We need the left half of an oil-filled axle reducer, 200 a year. Datum: the axle's axis and the split plane.

Three parallel shafts lie 0, 84.9 and 157.9 mm ahead. Their bearings (62 × 14, 42 × 12, 35 × 10) begin 45 mm from the split. The first sits inside the axle housing, through a 128 × 148 mm opening, and takes 4.4 kN.

The housing's gasketed face is 40.5 mm ahead, with M8 threads at heights ±82 (28 from the split) and ±50 (70 from it), and a 6 mm dowel 85 below, 12 from the split.

The right half's gear room has radii of 66 mm round the second shaft and 36 mm round the third. Seven M6 screws and two 6 mm dowels join the halves, 13 mm outside that room.

An 18 kg motor hangs on the third axis, 66 mm out: 40 mm spigot, four M8 on a 58 mm circle, and a 30 × 7 shaft seal.

A hollow shape with three bearing seats suits a casting, and at 200 a year a sand pattern pays where a die would not. A356 casts soundly and mills easily. Walls are 6 mm, with 2 degrees of draft.

The first bearing lies inside the axle housing, beyond the case's own mounting face. A solid arm, 17 mm deep, runs along all three shafts and reaches back to hold it. About 7 mm of metal surrounds the 62 mm seat. The 4.4 kN presses on it with only 4,400 / (62 × 14) = 5 MPa.

A 20 mm wide rim round the room carries the joint's screws and dowels. This half has the M6 threads, so the screws go in from the right.

On the motor's axis a round pad rises to 66 mm. It holds the spigot, the seal's pocket and four M8 threads 13 mm deep. The flange toward the axle is spot-faced to a 10.5 mm grip under each screw head.

CAD program (FreeCAD, mm):

```python
"""Left reducer case: x runs ahead from the axle's axis, y down, and z to the left from the split."""

import math
import FreeCAD as App
import Part
from FreeCAD import Vector

THICK = 10
AXLE_W = 60
CARRIER_R, CARRIER_HALF, GASKET_T = 97, 79, 0.5
CARRIER_BOLTS = [(82, 28), (-82, 28), (50, 70), (-50, 70)]  # height, distance from the split
CARRIER_DOWEL, DOWEL_D, DOWEL_DEPTH = (85, 12), 6, 7  # one in each half of the reducer
HELIX = 15
FIRST_MODULE, INPUT_TEETH, COUNTER_TEETH = 1.5, 16, 78
FINAL_MODULE, PINION_TEETH, FINAL_TEETH = 2, 16, 66
COUNTER_Y = FINAL_MODULE * (PINION_TEETH + FINAL_TEETH) / 2 / math.cos(math.radians(HELIX))
MOTOR_Y = COUNTER_Y + FIRST_MODULE * (INPUT_TEETH + COUNTER_TEETH) / 2 / math.cos(math.radians(HELIX))
CASE_ROOM, CASE_WALL, CASE_BOSS, CASE_PAD, CASE_R, CASE_NOSE, CASE_LIP, DRAFT = 45, 6, 62, 66, 66, 36, 14, 2
CASE_FACE, CASE_FLANGE, CASE_GRIP, SPOT_D = AXLE_W / 2 + THICK + GASKET_T, 12, 10.5, 15
CASE_GATE = MOTOR_Y + CASE_NOSE + CASE_WALL + CASE_LIP - 1.5  # the flat where the casting's gate is milled off
CASE_SCREW_OUT = CASE_WALL + 7
CASE_SCREWS = [(COUNTER_Y + (CASE_R + CASE_SCREW_OUT) * math.cos(math.radians(a)), (CASE_R + CASE_SCREW_OUT) * math.sin(math.radians(a))) for a in (66, -66)]
CASE_SCREWS += [(MOTOR_Y + (CASE_NOSE + CASE_SCREW_OUT) * math.cos(math.radians(a)), (CASE_NOSE + CASE_SCREW_OUT) * math.sin(math.radians(a))) for a in (66, 0, -66)]
CASE_SCREWS += [(66, s * (CASE_R + CASE_SCREW_OUT)) for s in (1, -1)]
CASE_DOWELS = [(COUNTER_Y + 3, s * (CASE_R + CASE_SCREW_OUT)) for s in (1, -1)]
ADAPTER_PCD = 58
ADAPTER_TAP = 13
MOTOR_SPIGOT = 40
LEVEL_PLUG, LEVEL_FACE = (122, -18), CASE_BOSS - 1  # the oil level plug of the right half; this half has none
B6003 = (17, 35, 10)
B6004 = (20, 42, 12)
B6007 = (35, 62, 14)
INPUT_SEAL = (17, 30, 7)


def rod(d, start, end):
    """A boss or a hole between two points."""
    run = Vector(*end) - Vector(*start)
    return Part.makeCylinder(d / 2, run.Length, Vector(*start), run)


def holes(d, spots, z0, z1):
    return [rod(d, (x, y, z0), (x, y, z1)) for x, y in spots]


def circle_of(pcd, count=4, start=45):
    return [polar(pcd / 2, start + 360 * k / count) for k in range(count)]


def polar(r, degrees):
    return r * math.cos(math.radians(degrees)), r * math.sin(math.radians(degrees))


def belt(circles, z):
    """The outline stretched round circles (x, y, radius), which are listed anticlockwise."""
    normals = []
    for (x0, y0, r0), (x1, y1, r1) in zip(circles, circles[1:] + circles[:1]):
        normals.append(math.degrees(math.atan2(y1 - y0, x1 - x0) - math.acos((r0 - r1) / math.hypot(x1 - x0, y1 - y0))))
    arcs = []
    for k, (x, y, r) in enumerate(circles):
        start, end = normals[k - 1], normals[k]
        middle = start + (end - start) % 360 / 2
        arcs.append([Vector(x, y, z) + Vector(*polar(r, a), 0) for a in (start, middle, end)])
    edges = []
    for arc, following in zip(arcs, arcs[1:] + arcs[:1]):
        edges.append(Part.Arc(*arc).toShape())
        edges.append(Part.LineSegment(arc[2], following[0]).toShape())
    return Part.Wire(edges)


def drafted(circles, z, height):
    """A solid on the belt round the circles, which narrows upwards by the draft."""
    inset = height * math.tan(math.radians(DRAFT))
    top = [(x, y, r - inset) for x, y, r in circles]
    return Part.makeLoft([belt(circles, z), belt(top, z + height)], True, True)


def case_outline(out):
    return [(0, 0, CASE_R + out), (COUNTER_Y, -1, CASE_R + out - 1), (MOTOR_Y, 0, CASE_NOSE + out), (COUNTER_Y, 1, CASE_R + out - 1)]


def case_spine():
    return [(0, 0, 38), (CASE_FACE + 5, -1, 37), (MOTOR_Y, 0, 25), (CASE_FACE + 5, 1, 37)]


def case_room():
    room = drafted(case_outline(0), 0, CASE_ROOM)
    return room.makeFillet(3, [e for e in room.Edges if e.BoundBox.ZMin > CASE_ROOM - 0.01])


def case_form(motor_side, stock=0):
    """The outside of a reducer half as cast, with stock on the faces that are machined."""
    height = CASE_ROOM + CASE_WALL
    form = drafted(case_outline(CASE_WALL), 0, height)
    form = form.makeFillet(5, [e for e in form.Edges if e.BoundBox.ZMin > height - 0.01])
    form = form.fuse(drafted(case_outline(CASE_WALL + CASE_LIP), 0, THICK + 1)).removeSplitter()
    lip = [f for f in form.Faces if abs(f.BoundBox.ZMin - THICK - 1) < 0.01 and f.BoundBox.ZLength < 0.01][0]
    form = form.makeFillet(3, min(lip.Wires, key=lambda w: w.BoundBox.XLength).Edges)
    form = form.common(Part.makeBox(300, 300, 200, Vector(CASE_FACE + 1, -150, -50)))

    lean = CARRIER_HALF * math.tan(math.radians(1.2))
    side = CARRIER_R + 5
    profile = [(CASE_FACE - stock - lean * bool(stock), 0), (CASE_FACE + CASE_FLANGE + 0.5 + lean, 0),
               (CASE_FACE + CASE_FLANGE + 0.5, CARRIER_HALF), (CASE_FACE - stock, CARRIER_HALF)]
    points = [Vector(x, side, z) for x, z in profile]
    flange = Part.Face(Part.makePolygon(points + points[:1])).extrude(Vector(0, -2 * side, 0))
    flange = flange.common(rod(2 * CARRIER_R + 3, (0, 0, -2), (COUNTER_Y, 0, -2)))
    form = form.fuse(flange).removeSplitter()
    form = form.fuse(drafted(case_spine(), CASE_ROOM, CASE_BOSS - CASE_ROOM)).removeSplitter()
    if motor_side:
        pad = Part.makeCone(38, 37, CASE_PAD + stock - CASE_ROOM, Vector(MOTOR_Y, 0, CASE_ROOM))
        form = form.fuse(pad).removeSplitter()
    return form


CASE_SEATS = [(0, B6007), (COUNTER_Y, B6004), (MOTOR_Y, B6003)]
SEAT_PLAY, SEAT_LEDGE = 0.1, 4
motor_side = True

half = case_form(motor_side).cut(case_room())
half = half.common(Part.makeBox(CASE_GATE + 150, 300, 200, Vector(-150, -150, -50)))

cuts = []
for x, (_, outside, width) in CASE_SEATS:
    cuts += holes(outside, [(x, 0)], 0, CASE_ROOM + width + SEAT_PLAY)
    cuts += holes(outside - 2 * SEAT_LEDGE, [(x, 0)], 0, CASE_ROOM + width + (0.6 if x else THICK))
for y, z in CARRIER_BOLTS:
    cuts.append(rod(9, (CASE_FACE, y, z), (COUNTER_Y, y, z)))
    cuts.append(rod(SPOT_D, (CASE_FACE + CASE_GRIP, y, z), (COUNTER_Y, y, z)))
cuts.append(rod(DOWEL_D, (CASE_FACE, *CARRIER_DOWEL), (CASE_FACE + DOWEL_DEPTH, *CARRIER_DOWEL)))
cuts += holes(DOWEL_D, CASE_DOWELS, 0, 2 * THICK)
cuts += holes(6 if motor_side else 6.6, CASE_SCREWS, 0, 2 * THICK)
if motor_side:
    cuts += holes(22, [(MOTOR_Y, 0)], 0, CASE_PAD)
    cuts += holes(INPUT_SEAL[1], [(MOTOR_Y, 0)], CASE_PAD - 2 - INPUT_SEAL[2], CASE_PAD)
    cuts += holes(MOTOR_SPIGOT, [(MOTOR_Y, 0)], CASE_PAD - 2, CASE_PAD)
    for d, depth in ((8, ADAPTER_TAP), (6.8, ADAPTER_TAP + 3)):
        cuts += holes(d, [(MOTOR_Y + x, y) for x, y in circle_of(ADAPTER_PCD)], CASE_PAD - depth, CASE_PAD)
else:
    cuts += holes(12, CASE_SCREWS, THICK, 2 * THICK)
    cuts += holes(10, [LEVEL_PLUG], 0, CASE_BOSS)  # M10 x 1
    cuts += holes(SPOT_D, [LEVEL_PLUG], LEVEL_FACE, CASE_BOSS)
for tool in cuts:
    half = half.cut(tool)

result = half.removeSplitter()
Part.show(result)
```
